- The part on which a parcel drone's leg meets the ground.
- The leg ends in two aluminium plates, 2.66 mm thick, side by side. Each has a round end of 8 mm radius about a 3.4 mm hole. The common axis of these holes is the datum.
- The plates' inner faces are 7.1 mm apart at the datum. Each plate leans 1.7 degrees, so that they close toward the ground.
- Seen from the side, the leg comes down at 24.5 degrees from upright.
- Load: 360 N upward in a hard landing, on paving, gravel or grass.
- It must not drop off in flight, and should be quick to replace when worn.
- Dry weather, dust. 160 a year.

The landing load should go straight from the plates into the foot, and not through a screw. So each plate stands in its own slot, on a floor 2.9 mm thick, which thins to 2.1 mm toward the rounded sides. The slot's round end has a radius of 8.7 mm against the plate's 8 mm, so each plate bears on only about 4 mm of its edge. 360 N then gives 360 / (2 × 2.66 × 4) = 17 MPa, which PA12, with a strength of about 45 MPa, still takes.

The slots are 3.4 mm wide: the plate, its lean over the slot's height, and 0.05 mm a side. They follow the leg's 24.5 degrees and are open at the top, so the foot slides on along the leg. A web of 6.5 mm fills the space between the plates.

One tapping screw, 2.9 × 16 mm, crosses the foot and both plates. Its seat is 1.2 mm deep, which sinks half of the head. The hole is 3.1 mm wide through the first cheek and 2.3 mm beyond, where the thread bites.

The body is 22 mm across and 18 mm wide, with 5 mm rounded edges. Sintering makes the leaning slots without tools.

The part in FreeCAD (millimetres):

```python
"""Foot."""

import math
import FreeCAD as App
import Part
from FreeCAD import Vector

pilot_d = 2.3
truss_t = 2.66
leg_half_gap, leg_lean = 13, 1.7
foot_z = -319
foot_d = 22
foot_w = 18
foot_lean = 24.5
foot_recess = 1.2
toe_r = 8


def tan(angle):
    return math.tan(math.radians(angle))


def leg_gap(z):
    return 2 * (leg_half_gap + z * tan(leg_lean))


def slot(z1, z2, r, y, width):
    """An upright slot with its arcs centred at z1 and z2, from y to y + width."""
    wire = Part.Wire([
        Part.LineSegment(Vector(r, y, z1), Vector(r, y, z2)).toShape(),
        Part.Arc(Vector(r, y, z2), Vector(0, y, z2 + r), Vector(-r, y, z2)).toShape(),
        Part.LineSegment(Vector(-r, y, z2), Vector(-r, y, z1)).toShape(),
        Part.Arc(Vector(-r, y, z1), Vector(0, y, z1 - r), Vector(r, y, z1)).toShape(),
    ])
    return Part.Face(wire).extrude(Vector(0, width, 0))


inner, outer = leg_gap(foot_z - toe_r) / 2 - 0.05, leg_gap(foot_z + 14) / 2 + truss_t + 0.05

# drawn upright, then leaned about the axis of the screw
foot = slot(0, 3, foot_d / 2, -foot_w / 2, foot_w)
rims = [e for e in foot.Edges if abs(abs(e.CenterOfMass.y) - foot_w / 2) < 1e-4]
foot = foot.makeFillet(5, rims)
for y in (-outer, inner):  # a slot for the end of each plate, which stands on its floor
    foot = foot.cut(slot(0.6, 20.6, toe_r + 0.7, y, outer - inner))
for r, depth in ((3, foot_recess), (3.1 / 2, 4), (pilot_d / 2, foot_w)):
    foot = foot.cut(Part.makeCylinder(r, depth, Vector(0, foot_w / 2, 0), Vector(0, -1, 0)))
foot.rotate(Vector(0, 0, 0), Vector(0, 1, 0), -foot_lean)

result = foot
Part.show(result)
```
